Under a small drone hangs a video transmitter that runs warm and needs a protective carrier. Coordinates in mm: x right, y forward from the aircraft's centre, z up from its main plate.

- The carrier hangs from a board whose underside is z -12, by M2 screws at (±39, 0), (0, 30.5) and (0, -27).
- The transmitter is 33.5 x 33.5 x 13, turned 45°. Its lower face has M2 threads, 5 deep, on a 25.5 square. Plugs stand 2.6 above its top and their leads come from above; a USB socket is in one side.
- Four 63.5 mm propellers turn about (±40, ±37), from z -12 to -20.
- The ground is at z -38.5, and the landing gear gives 2.5 mm; stay above -36.
- Air must reach the case, at up to 40 °C ambient.
- 500 a year, without moulds.

Heat picks the plastic: ABS, which stays stiff at higher temperature than PETG, printed because 500 a year won't pay for a mould.

The basket is a square turned 45° like the transmitter, so its flat sides face the propellers and clear them by 3.1 mm. Walls are 1.6 mm round a 36 mm pocket. Each side has a 24 x 13 mm opening for air and the USB plug, and the floor has a 16.5 mm square window under the case.

The floor is 3.6 mm thick. Screw heads sink 2 mm into it, leaving 1.6 mm beneath them, so M2 x 5 screws get 3.4 mm of thread. The belly stays at z -34.6. Inside, 6 mm remain above the case for plugs and leads.

Two 6.5 mm wide arms reach the side screws, 2 mm from each disc, with 8 mm gussets at their roots. Short tongues take the front and rear screws. The floor also has four 1.6 mm holes on a 20 mm square.

The model, in FreeCAD:

```python
"""Video cover. A basket for the video unit, hung under the link board by two arms and two tongues."""

import math
import FreeCAD as App
import Part
from FreeCAD import Vector

M2_CLEAR = 2.2
M2_PILOT = 1.6
HEAD_H = 2
HEAD_ROOM = 4.4
STACK = 25.5  # 25.5 x 25.5 pattern of controller and video unit, turned 45 degrees
STACK_R = STACK / math.sqrt(2)
WAIST_X = 39
MID_POST_Y = -27
NOSE_SCREW_Y = 30.5
STACK_AT = [(STACK_R, 0), (-STACK_R, 0), (0, STACK_R), (0, -STACK_R)]
WAIST_AT = [(WAIST_X, 0), (-WAIST_X, 0)]
BOARD_T = 2
DECK_GAP = 10
BOARD_Z = -DECK_GAP - BOARD_T
LIMB_Y = 3.25
LIMB_X = 42.5
VTX_SMALL_PATTERN = 20
FIT = 0.2
COVER_Z, COVER_FLOOR, COVER_WALL, COVER_TIP, COVER_WINDOW, LUG_T = -34.6, 3.6, 1.6, 24.5, 16.5, 2.6
COVER_SIDE_W, COVER_SIDE_Z, COVER_NOSE_Y, COVER_GUSSET = 24, (-28.5, -15.5), 29.5, 8
WAIST_SINK = 1  # of the waist screws' heads in the cover's arms
ORIGIN, X_AXIS, Z_AXIS = Vector(0, 0, 0), Vector(1, 0, 0), Vector(0, 0, 1)


def rounded(corners, z=0):
    """A face at height z through corners (x, y, radius), bounded by lines and arcs."""
    turns = []
    for before, here, after in zip([corners[-1], *corners], corners, [*corners[1:], corners[0]]):
        at, radius = Vector(here[0], here[1], z), here[2] if len(here) > 2 else 0
        back = (Vector(before[0], before[1], z) - at).normalize()
        on = (Vector(after[0], after[1], z) - at).normalize()
        half = back.getAngle(on) / 2
        leg, rise = radius / math.tan(half), radius / math.sin(half) - radius
        turns.append((at + back * leg, at + (back + on).normalize() * rise, at + on * leg) if radius else (at,))
    edges = []
    for turn, following in zip(turns, [*turns[1:], turns[0]]):
        if len(turn) > 1:
            edges.append(Part.Arc(*turn).toShape())
        edges.append(Part.LineSegment(turn[-1], following[0]).toShape())
    return Part.Face(Part.Wire(edges))


def to_port(corners):
    return [(-x, *rest) for x, *rest in reversed(corners)]


def both(corners):
    return [*corners, *to_port(corners)]


def rectangle(width, height, radius, z=0):
    """A centred rectangle with round corners, at height z."""
    return rounded(both([(width / 2, -height / 2, radius), (width / 2, height / 2, radius)]), z)


diamond = COVER_TIP + LIMB_Y
lug_z = BOARD_Z - LUG_T

basket = rounded(both([(LIMB_Y, MID_POST_Y), (LIMB_Y, -COVER_TIP, 2), (COVER_TIP, -LIMB_Y, 1), (COVER_TIP, LIMB_Y, 1),
                       (LIMB_Y, COVER_TIP, 2), (LIMB_Y, COVER_NOSE_Y, 1)]), COVER_Z)
basket = basket.extrude(Vector(0, 0, BOARD_Z - COVER_Z))

arms = rectangle(2 * LIMB_X, 2 * LIMB_Y, 2, lug_z).extrude(Vector(0, 0, LUG_T))
nose_right, nose_left = Vector(LIMB_Y, NOSE_SCREW_Y, lug_z), Vector(-LIMB_Y, NOSE_SCREW_Y, lug_z)
tail_right, tail_left = Vector(LIMB_Y, MID_POST_Y, lug_z), Vector(-LIMB_Y, MID_POST_Y, lug_z)
tongues = Part.Face(Part.Wire([
    Part.LineSegment(tail_right, nose_right).toShape(),
    Part.Arc(nose_right, Vector(0, NOSE_SCREW_Y + LIMB_Y, lug_z), nose_left).toShape(),
    Part.LineSegment(nose_left, tail_left).toShape(),
    Part.Arc(tail_left, Vector(0, MID_POST_Y - LIMB_Y, lug_z), tail_right).toShape(),
])).extrude(Vector(0, 0, LUG_T))

gusset_y = LIMB_Y - FIT * 2
points = [Vector(x, -gusset_y, z)
          for x, z in both([(COVER_TIP, lug_z - COVER_GUSSET), (COVER_TIP + COVER_GUSSET, lug_z)])]
gussets = Part.Face(Part.makePolygon(points + points[:1])).extrude(Vector(0, 2 * gusset_y, 0))

cover = basket.fuse(arms).fuse(tongues).fuse(gussets).removeSplitter()

pocket = diamond * math.sqrt(2) - 2 * COVER_WALL
room = rectangle(pocket, pocket, 6.5, COVER_Z + COVER_FLOOR).extrude(Vector(0, 0, -COVER_Z))
cover = cover.cut(room.rotated(ORIGIN, Z_AXIS, 45))

reach = pocket / 2 + COVER_WALL + FIT
side = rectangle(COVER_SIDE_W, COVER_SIDE_Z[1] - COVER_SIDE_Z[0], 2, -reach).extrude(Vector(0, 0, 2 * reach))
side = side.rotated(ORIGIN, X_AXIS, 90).translated(Vector(0, 0, sum(COVER_SIDE_Z) / 2))
for turn in (45, -45):  # cooling air and the USB plug pass the open sides
    cover = cover.cut(side.rotated(ORIGIN, Z_AXIS, turn))

window = rectangle(COVER_WINDOW, COVER_WINDOW, 1, COVER_Z).extrude(Vector(0, 0, COVER_FLOOR))
cover = cover.cut(window.rotated(ORIGIN, Z_AXIS, 45))
vtx_r = VTX_SMALL_PATTERN / math.sqrt(2)
for x, y in [(vtx_r, 0), (0, vtx_r), (-vtx_r, 0), (0, -vtx_r)]:
    cover = cover.cut(Part.makeCylinder(M2_PILOT / 2, COVER_FLOOR, Vector(x, y, COVER_Z)))

for x, y in STACK_AT:
    at = Vector(x, y, COVER_Z)
    cover = cover.cut(Part.makeCylinder(M2_CLEAR / 2, COVER_FLOOR + FIT, at))
    cover = cover.cut(Part.makeCylinder(HEAD_ROOM / 2 - FIT / 2, HEAD_H, at))

for x, y, z in [*[(x, y, lug_z + WAIST_SINK) for x, y in WAIST_AT], (0, MID_POST_Y, lug_z), (0, NOSE_SCREW_Y, lug_z)]:
    cover = cover.cut(Part.makeCylinder(M2_CLEAR / 2, -COVER_Z, Vector(x, y, COVER_Z)))
    cover = cover.cut(Part.makeCylinder(HEAD_ROOM / 2, -COVER_Z, Vector(x, y, z), Vector(0, 0, -1)))

result = cover.removeSplitter()
Part.show(result)
```
